When the turret of our camera robot turns, an inductive switch on its rim passes over one fixed point on the base and tells the controller where it is. Design that fixed target.

- It stands on a machined round face, 30 mm across, with a tapped M8 hole in the middle. Take this face as zero height.
- The switch's sensing face is 16 mm across, looks straight down and passes centrally over the M8 hole at a height of 36 mm.
- Its range is 4 mm. We want a gap of 2 mm, and nothing may touch it.

There is no load beyond the odd knock during service. It works indoors. Quantity: 12 a year.

An inductive switch senses steel well, so the post is C45 bar, turned and blackened. Its height is the switch face less the gap: 36 − 2 = 34 mm.

At 26 mm diameter it stays inside the 30 mm seat and is wider than the 16 mm sensor. One M8 screw down the middle holds it, through a 9 mm hole. Being round, the post needs no clocking.

The screw head must not stand up into the gap. A 15 mm counterbore, 9 mm deep, takes the 8 mm head and leaves it 1 mm below the top. The sensor therefore sees steel at 2 mm round the rim and at 3 mm over the head, both inside its range. The top edge has a 2 mm chamfer.

CAD program (build123d, mm):

```python
"""Datum post."""

import math
from typing import NamedTuple
from build123d import *

PITCH = {3: 0.5, 4: 0.7, 5: 0.8, 6: 1, 8: 1.25, 10: 1.5, 12: 1.75, 16: 2, 20: 2.5}
CLEAR = {3: 3.4, 4: 4.5, 5: 5.5, 6: 6.6, 8: 9, 10: 11, 12: 13.5, 16: 17.5, 20: 22}
SINK = {4: 8, 5: 10, 6: 11, 8: 15, 10: 18, 12: 20, 16: 28, 20: 36}  # counterbores and spot faces


def above(z, x=0, y=0):
    return Plane((x, y, z), (1, 0, 0), (0, 0, 1))


class Screws(NamedTuple):
    """A set of like screws. face is the tapped face, looking toward the heads, which bear grip above it."""

    face: Plane
    spots: list
    d: int
    length: int
    grip: float
    kind: str = "ISO4762"
    washer: tuple = (0, 0, 0)  # bore, diameter, thickness; it is part of the grip

    @property
    def depth(self):
        """Of the full thread."""
        return math.ceil(self.length - self.grip + 1.5 * PITCH[self.d])

    @property
    def heads(self):
        return self.face.offset(self.grip)

    @property
    def seat(self):
        """What the washers lie on, or else the heads."""
        return self.heads.offset(-self.washer[2])

    @property
    def sink(self):
        return self.washer[1] + 1 if self.washer[1] else SINK[self.d]


CAM_X, CAM_D, CAM_SEAT, CAM_TOP = -240, 26, 218, 252  # the post under the turret's switch: place from the turret's axis, diameter, and heights of its seat and top over the base's underside
CAM_SCREW = Screws(above(CAM_SEAT, CAM_X), [(0, 0)], 8, 40, CAM_TOP - CAM_SEAT - 9)


def outline(points, plane=Plane.XY):
    """A polygon on a plane. A third number rounds that corner, or chamfers it if it is negative."""
    with BuildSketch(mode=Mode.PRIVATE) as shape:
        Polygon(*[p[:2] for p in points], align=None)
        for x, y, size in [p for p in points if len(p) > 2]:
            corner = shape.vertices().sort_by_distance((x, y, 0))[0]
            fillet(corner, size) if size > 0 else chamfer(corner, -size)
    return plane * shape.sketch


def turned(points, plane=Plane.XY, mode=Mode.ADD):
    """Revolves the section (radius, height) about the plane's normal."""
    revolve(outline(points, Plane(plane.origin, plane.x_dir, -plane.y_dir)), Axis(plane.origin, plane.z_dir), mode=mode)


CAM_SECTION = [(CLEAR[CAM_SCREW.d] / 2, 0), (CAM_D / 2, 0), (CAM_D / 2, CAM_TOP - CAM_SEAT, -2), (SINK[CAM_SCREW.d] / 2, CAM_TOP - CAM_SEAT), (SINK[CAM_SCREW.d] / 2, CAM_SCREW.grip), (CLEAR[CAM_SCREW.d] / 2, CAM_SCREW.grip)]

with BuildPart() as post:
    turned(CAM_SECTION)

result = post.part
```
